This part holds a spindle's rear bearing and gives its disc brake a fixed face. The datum is the floor of the housing's rear pocket, 146 across.

In front of it the housing bore is 120 H7 and may lie 0.075 off the spindle's line. The bearing, 55 x 90 x 18, ends level with the floor; its outer ring must float along the axis.

Behind it a brake disc, 109 across, turns between 3.24 and 3.85 and needs 0.15 of running gap. Friction counts from 99 outward. A fixed plate follows at 4, supported only beyond 124. The rear plate's M6 screws pass on a 133 circle at 30° steps, none at top or bottom. An 8 mm oil tube passes at the top, at radius 67.

The brake presses forward with 34 bar x 7,841 mm² - 3.25 kN = 23.4 kN. The disc's room must vent and drain oil. 160 a year.

Bearing seat and brake face belong in one flanged ring, turned from C45 tube. Spigot and seat are cut in one chucking; rim and brake face are ground in one holding, so the disc meets a flat face.

- **Spigot:** 119.85 in the 120 bore. The play lets the carrier settle on the bearing, up to 0.075 off line, before the screws clamp it.
- **Bearing seat:** 90, straight through without a shoulder, so the outer ring can float.
- **Flange:** 145.6 across and 4 thick, to meet the fixed plate.
- **Brake face:** sunk 0.91 over a 124 circle, which is the disc's 0.61 and two gaps of 0.15. Inside 99 it is relieved by 0.5, which keeps the friction at the large radius.
- **Strength:** at the housing bore's edge the flange is 3.09 thick. Shear there is 23,400 / (π x 120 x 3.09) = 20 MPa. The force lands on a mean circle of 104, 8 inside that edge, so it also tilts the ring. The flange alone would bend at 6 x 23,400 x 8 / (π x 120 x 3.09²) = 312 MPa, about the yield of normalised C45. But the spigot, a hoop of 14.9 x 21 in section, can bear the whole tilt at 6 x 23,400 x 8 / (2π x 14.9 x 21²) = 27 MPa, so the flange holds. Don't thin or shorten the spigot without redoing this sum.
- **Other holes:** two of 3 mm, at top and bottom, vent and drain the disc's room. Two M5 threads jack the carrier out.

The part in build123d (millimetres):

```python
"""Bearing carrier. Holds the floating rear bearing; the floor of its recess is the fixed clamp face."""

from build123d import *

BELOW = (Align.CENTER, Align.CENTER, Align.MAX)
M4 = (4, 0.7)
M5 = (5, 0.8)
M6 = (6, 1)
M8 = (8, 1.25)
CLEAR = {M4: 4.5, M5: 5.5, M6: 6.6, M8: 9}
EDGE = 0.5
MAIN_BEARING, REAR_BEARING = (80, 120, 16), (55, 90, 18)
RECESS_PLAY = 0.4  # off the flange's diameter, in the housing's pocket
REAR_D = 146
REAR_PCD = 133
CARRIER_T, CARRIER_RELIEF, CARRIER_VENT_D, CARRIER_VENT_PCD = 4, 0.5, 3, 114
CARRIER_D = MAIN_BEARING[1] - 0.15  # the housing's bore is 120; in this play the carrier settles in line with the spindle before the rear screws clamp it
FRICTION_BORE = 99
SHIM_T = 0.91
PACK_D = REAR_D - RECESS_PLAY
PACK_FREE_D = 124
FEED_R = 67
TUBE_D = 8
TUBE_PLAY = 0.2


def round_about(diameter, angles, z=0):
    """Places on a bolt circle."""
    return [Rot(0, 0, a) * Pos(diameter / 2, 0, z) for a in angles]


def spaced(count, start=0):
    return [start + 360 * k / count for k in range(count)]


REAR_ANGLES = [a for a in spaced(12) if a % 180 != 90]  # none at the top, where the oil tube passes, and none at the bottom


def outline(points, plane=Plane.XY, radius=0):
    """A closed sketch of straight lines."""
    with BuildSketch(plane) as sketch:
        with BuildLine():
            Polyline(*points, close=True)
        make_face()
        if radius:
            fillet(sketch.vertices(), radius)
    return sketch.sketch


def stepped(start, outside, inside=(), zero=0):
    """Half the section of a turned piece that begins at start: each step is (diameter, where it ends)."""

    def side(steps):
        begins = [start] + [end for _, end in steps]
        return [(d / 2, z - zero) for (d, end), begin in zip(steps, begins) for z in (begin, end)]

    return outline(side(outside) + side(inside or [(0, outside[-1][1])])[::-1], Plane.XZ)


def rims(part, *circles):
    """The round edges about the z axis with these (diameter, z)."""
    return [e for e in part.edges().filter_by(GeomType.CIRCLE) if any(abs(e.radius - d / 2) < 1e-3 and (e.arc_center - Vector(0, 0, z)).length < 1e-3 for d, z in circles)]


def drill(places, diameter, depth):
    with Locations(*places):
        Cylinder(diameter / 2, depth, align=BELOW, mode=Mode.SUBTRACT)


def rim_holes(thickness):
    """For the rear screws and the feed tube, in each piece that they pass."""
    return [(round_about(REAR_PCD, REAR_ANGLES, thickness), CLEAR[M6], thickness), ([Pos(0, FEED_R, thickness)], TUBE_D + TUBE_PLAY, thickness)]


CARRIER_SPIGOT, CARRIER_FACE = REAR_BEARING[2], CARRIER_T - SHIM_T
CARRIER_INSIDE = [(REAR_BEARING[1], CARRIER_FACE - CARRIER_RELIEF), (FRICTION_BORE, CARRIER_FACE), (PACK_FREE_D, CARRIER_T)]
CARRIER_VENTS = (round_about(CARRIER_VENT_PCD, spaced(2, 90), CARRIER_FACE), CARRIER_VENT_D, CARRIER_SPIGOT + CARRIER_FACE)  # vent and drain of the discs' room
CARRIER_JACKING_HOLES = round_about(REAR_PCD, spaced(2, 15), CARRIER_T)

with BuildPart() as carrier:
    revolve(stepped(-CARRIER_SPIGOT, [(CARRIER_D, 0), (PACK_D, CARRIER_T)], CARRIER_INSIDE), Axis.Z)
    chamfer(carrier.edges().group_by(Axis.Z)[0] + rims(carrier, (PACK_D, 0), (PACK_D, CARRIER_T)), EDGE)
    for holes in (*rim_holes(CARRIER_T), CARRIER_VENTS, (CARRIER_JACKING_HOLES, M5[0], CARRIER_T)):
        drill(*holes)

result = carrier.part
```
